A slider on the hinge pin locks a hair straightener shut. Millimetres: y along the pin from the hinge's middle, x toward the cord, z up.

- Pin: 3.96 across. Ears, 4.1 in radius, leave y ±4.8 free beside it.
- The slider sits at y −1.25 locked, +1.25 free, and must click into both.
- Upper arm: two posts, 2 thick, at y ±2.5, x 7.4–11, feet at z 0. Locked, they press down with 54 N together; free, they drop 1.5.
- Lower arm: supporting ribs at z −4. Another rib at y 0, 1.4 thick, has its front edge at x 4.85, rounded to a radius of 0.65, and runs down from z −4.
- A push button enters from each side with two prongs, 3 wide, at z ±4.4 to ±5.65, thinning to ±5.55 inside the slider. Measured from the slider's middle, the upper ends at 0.5 and has a 0.45 barb on top, facing back at 1.8; the lower ends at 1.1.

100,000 a year.

Everything here slides or springs, so I mould it in acetal and grease it. The 4.3 mm bore is loose on the pin, which keeps hinge load off the slider.

Two lugs fill the 4 mm between posts and ribs, so the 54 N only squeezes them. Slid across by 2.5 mm, they clear the posts by 0.5 mm. The plate that joins them lies at z −2, below the posts' 1.5 mm drop. The lugs' leading edges are chamfered to enter under the posts.

A finger, 1 mm thick and 6 mm wide, hangs down to z −14.5. Its nose must ride 0.85 mm over the rib's edge, which gives the click: 3 x 2600 x 0.5 x 0.85/9.8³ = 3.5 N.

The prongs lie in recesses above and below the bore, and a window over the upper ones catches both barbs.

Under full load, friction on the lugs' two faces makes the slide stiff: some 16 to 22 N on top of the click.

The part in OpenSCAD (millimetres):

```openscad
// Lock bolt. It slides, greased, on the pivot pin, and so carries none of the hinge's load.
// Here y 0 is the slider's own middle, which lies 1.25 to either side of the hinge's middle.

$fn = 96;
eps = 0.01;

PIN_D = 4;
LOCK_TRAVEL = 2.5;
RUN = 0.3;
PRONG_W = 3;
PRONG_IN = 4.4;
PRONG_OUT = 5.65;
CATCH_Y = 1.9;
WEB_Y = 0.5;
PRONG_SEAT = PRONG_OUT - 0.1;
LEDGE_WEB_Y = 1.1;
BOLT_W = 6;
BOLT_R = 4;
BOLT_TOP = 6.9;
LUG_H = 2;
POST_X = 7.4;
POST_END = 11;
POST_T = 2;
POSTS = [-LOCK_TRAVEL, LOCK_TRAVEL];
LUG_X = POST_X - 0.3;
LUGS = [for (y = POSTS) y + LOCK_TRAVEL / 2];
FINGER_X = 3.4;
DETENT_L = 14.5;
DETENT_T = 1;
DETENT_X = 5.7;
DETENT_W = 3.9;

wall = PRONG_W / 2 + 1.2;

// A block over the bolt's full width, with these limits in x and z.
module slab(x0, x1, z0, z1) {
    translate([x0, -BOLT_W / 2, z0])
        cube([x1 - x0, BOLT_W, z1 - z0]);
}

module body() {
    difference() {
        union() {
            rotate([90, 0, 0])
                cylinder(r = BOLT_R, h = BOLT_W, center = true);
            slab(-PRONG_W / 2, PRONG_W / 2, -BOLT_TOP, 0);
            slab(-wall, wall, 0, BOLT_TOP);  // the prongs bear here
            slab(0, POST_END, -BOLT_R, -LUG_H);
            slab(FINGER_X - DETENT_T / 2, FINGER_X + DETENT_T / 2, -DETENT_L, -LUG_H);  // the detent finger
        }
        rotate([90, 0, 0])
            cylinder(d = PIN_D + RUN, h = 2 * BOLT_W, center = true);
    }
}

// Profile in y and z, cut across the prongs' width.
module prong_cuts() {
    rotate([90, 0, 90])
        linear_extrude(PRONG_W + 0.2, center = true) {
            // the prongs' seats; the lower leave ledges for the plain prongs
            for (seat = [[1, WEB_Y], [-1, LEDGE_WEB_Y]], end = [-1, 1])
                translate([end * (BOLT_W / 2 + seat[1]), seat[0] * (PRONG_IN - 0.5 + PRONG_SEAT) / 2])
                    square([BOLT_W, PRONG_SEAT - PRONG_IN + 0.5], center = true);

            // the barbs catch in here
            translate([-CATCH_Y, PRONG_SEAT])
                square([2 * CATCH_Y, BOLT_TOP - PRONG_SEAT + eps]);
        }
}

module lug() {
    rotate([90, 0, 90])
        linear_extrude(POST_END - LUG_X)
            polygon([[0, -BOLT_R], [POST_T, -BOLT_R], [POST_T, 0], [0.3, 0], [0, -0.25]]);
}

// The nose on the finger's end, rooted in the finger's middle.
module detent() {
    translate([0, 0, -DETENT_L])
        linear_extrude(1.5)
            polygon([
                [FINGER_X, -DETENT_W / 2],
                [FINGER_X + DETENT_T / 2, -DETENT_W / 2],
                [DETENT_X, 0],
                [FINGER_X + DETENT_T / 2, DETENT_W / 2],
                [FINGER_X, DETENT_W / 2]
            ]);
}

union() {
    difference() {
        body();
        prong_cuts();
    }
    for (y = LUGS)  // two lugs, each with a lead-in
        translate([LUG_X, y - POST_T / 2, 0])
            lug();
    detent();
}
```
